A plastic guide snaps into the steel collar of a vacuum interrupter. This piece gives its hooks something to catch under, and keeps the guide from turning when a fitter tightens the drive rod to 60 N·m.

Datum is a ledge in the collar, from 81 to 84 mm across, inside an 84 mm bore. The guide has twelve hooks in a circle, 71.8 mm outside and about 2.1 mm thick here. Their barbs reach 73.6 mm across and catch 0.3 mm below datum. The gaps between the hooks are 5.2 mm wide at 36 mm from the axis and narrow inwards, each side 15° to the gap's centre line. The hooks must spring inwards freely.

The piece goes in after the bottle is sealed, in air, and is turned to suit the stem before it is fixed. Annual quantity: 6,000.

One flat ring can do both jobs. I pierce and blank it from 2 mm 304L sheet in a single compound die, and it is laser welded to the collar, which is steel too; a furnace is no longer possible on a sealed bottle.

The outside, 83.8 mm, turns freely in the collar until it is welded. The bore is 72 mm: the hooks' 71.8 mm passes, and the barbs catch by 0.8 mm.

Twelve teeth reach 3.5 mm inwards between the hooks. They are 5 mm wide at the root and 3.1 mm at the tip, with flanks at 15° like the gaps. Each flank then runs parallel to the way its hook bends, so the hook slides along it instead of jamming. The tips are rounded to 1 mm.

Shared by all twelve, 60 N·m puts about 144 N on each tooth, some 34 MPa on the plastic.

The part in build123d (millimetres):

```python
"""Retaining ring."""

from math import radians, tan
from build123d import *

PLAY = 0.2  # at punched and moulded faces
RING_SEAT_D = 84
RING_BORE = 72
RING_T = 2
RING_D = RING_SEAT_D - PLAY
TOOTH_W = 5
TOOTH_L = 3.5
TOOTH_R = 1
HOOKS = 12


def teeth(width):
    """Wedges round the retaining ring's bore; their flanks run the way that the hooks between them bend."""
    flank = 180 / HOOKS
    with BuildSketch(mode=Mode.PRIVATE) as wedges:
        with PolarLocations(RING_BORE / 2, HOOKS):
            Trapezoid(width + 2 * TOOTH_L * tan(radians(flank)), 2 * TOOTH_L, 90 - flank, rotation=90)
    return wedges.sketch


with BuildPart() as ring:
    with BuildSketch() as blank:
        Circle(RING_D / 2)
        Circle(RING_BORE / 2, mode=Mode.SUBTRACT)
        add(teeth(TOOTH_W))  # between the guide's hooks, they keep it from turning
        fillet(blank.vertices().sort_by_distance((0, 0, 0))[:2 * HOOKS], TOOTH_R)
    extrude(amount=RING_T)

result = ring.part
```
